The controls of a mobile robot should be wired on the bench and dropped in as one unit. Please design what they stand on; 300 a year.

Datum: x forward and y left from the tower's axis. Four posts with M5 threads stand at x 10 and 330, y ±98, and hold it 15 above the base plate.

On top go a motor controller (M4 screws at x 72, y ±82), a computer (M4 at x 187.5 and 316.5, y −48) and a circuit board on M3 standoffs (x 186 and 326, y 21 and 83). Together they weigh 1.6 kg; allow three times that for knocks, about 50 N.

Motor cables rise through grommets, 32 across, at x 160, y ±28 and ±68, and must slide freely. Walls stand at y ±120.

A flat sheet is enough here: the posts give the height and the units bring their own cases. I cut it by laser from 3 mm aluminium 5052, which is light and helps to spread the units' heat.

It measures 340 x 216 and keeps 12 from each wall. Two openings, 36 x 76, each take a pair of grommets with their cables, so the tray lifts out over them.

Those openings are the weak place. At x 160 only 216 − 2 × 76 = 64 of width is left. With 50 N in the middle of the 320 span, 4,000 / (64 × 3²/6) = 42 MPa, far below yield.

M4 nuts and the board's standoffs are pressed into the sheet, so everything is screwed from above. The posts' holes are 5.5, for M5.

The model, in CadQuery:

```python
"""Control tray."""

import cadquery as cq

PLATE_Z = 155
PLATE_T = 6
SHEET = 3
PLATE_TOP = PLATE_Z + PLATE_T
DECK_TOP = 335
TRAY_Z, TRAY_POSTS = PLATE_TOP + 15, [(x, y) for x in (10, 330) for y in (-98, 98)]
MOTOR_WAY_X, MOTOR_WAYS_Y = 160, (28, 68)
CLINCH_M4 = 5.4
TRAY_TOP = TRAY_Z + SHEET
UNITS = {
    "Motor controller": ((150, 100, 32), TRAY_TOP, [(72, 0, 90)]),
    "Computer": ((115, 105, 50), TRAY_TOP, [(252, -48, 0)]),
    "Charge diode": ((60, 24, 30), PLATE_TOP, [(220, 196, 180), (-200, 196, 0)]),
    "Fuse block": ((140, 56, 45), DECK_TOP, [(-244, 176, 0)]),
    "Main fuse": ((60, 30, 38), DECK_TOP, [(-75, 234, 0)]),
    "Main contactor": ((60, 56, 66), DECK_TOP, [(40, 242, 0)]),
    "Lamp breaker": ((86, 40, 62), DECK_TOP, [(-228, -232, 0)]),
    "Lamp contactor": ((50, 45, 76), DECK_TOP, [(-40, -236, 0)]),
    "Hood socket": ((50, 30, 20), DECK_TOP, [(98, -234, 0)]),
    "Loudspeaker": ((60, 60, 30), DECK_TOP, [(-240, -176, 0)]),
}
POWER_BOARD, POWER_BOARD_AT = (150, 72), (256, 52)


def unit_frames(name):
    _, z, stands = UNITS[name]
    return [cq.Location((x, y, z), (0, 0, 1), turn) for x, y, turn in stands]


def unit_screws(z):
    """The screws of all units on one level."""
    return [frame * cq.Location((way * (size[0] / 2 + 7), 0, SHEET)) for name, (size, floor, _) in UNITS.items() if floor == z for frame in unit_frames(name) for way in (-1, 1)]


def board_holes(size):
    return [(a * (size[0] / 2 - 5), b * (size[1] / 2 - 5)) for a in (-1, 1) for b in (-1, 1)]


def in_plan(places):
    return [p.toTuple()[0][:2] for p in places]


motor_ways = (
    cq.Workplane("XY")
    .pushPoints([(MOTOR_WAY_X, way * sum(MOTOR_WAYS_Y) / 2) for way in (-1, 1)])
    .rect(36, 76)
    .extrude(SHEET)
    .edges("|Z")
    .fillet(10)
)

result = (
    cq.Workplane("XY")
    .box(340, 216, SHEET, centered=(False, True, False))
    .edges("|Z")
    .fillet(8)
    .cut(motor_ways)
    .faces(">Z")
    .workplane(origin=(0, 0, 0))
    .pushPoints(TRAY_POSTS)
    .hole(5.5)
    .pushPoints(in_plan(unit_screws(TRAY_TOP)))
    .hole(CLINCH_M4)
    .pushPoints([(POWER_BOARD_AT[0] + x, POWER_BOARD_AT[1] + y) for x, y in board_holes(POWER_BOARD)])
    .hole(4.2)
)
```
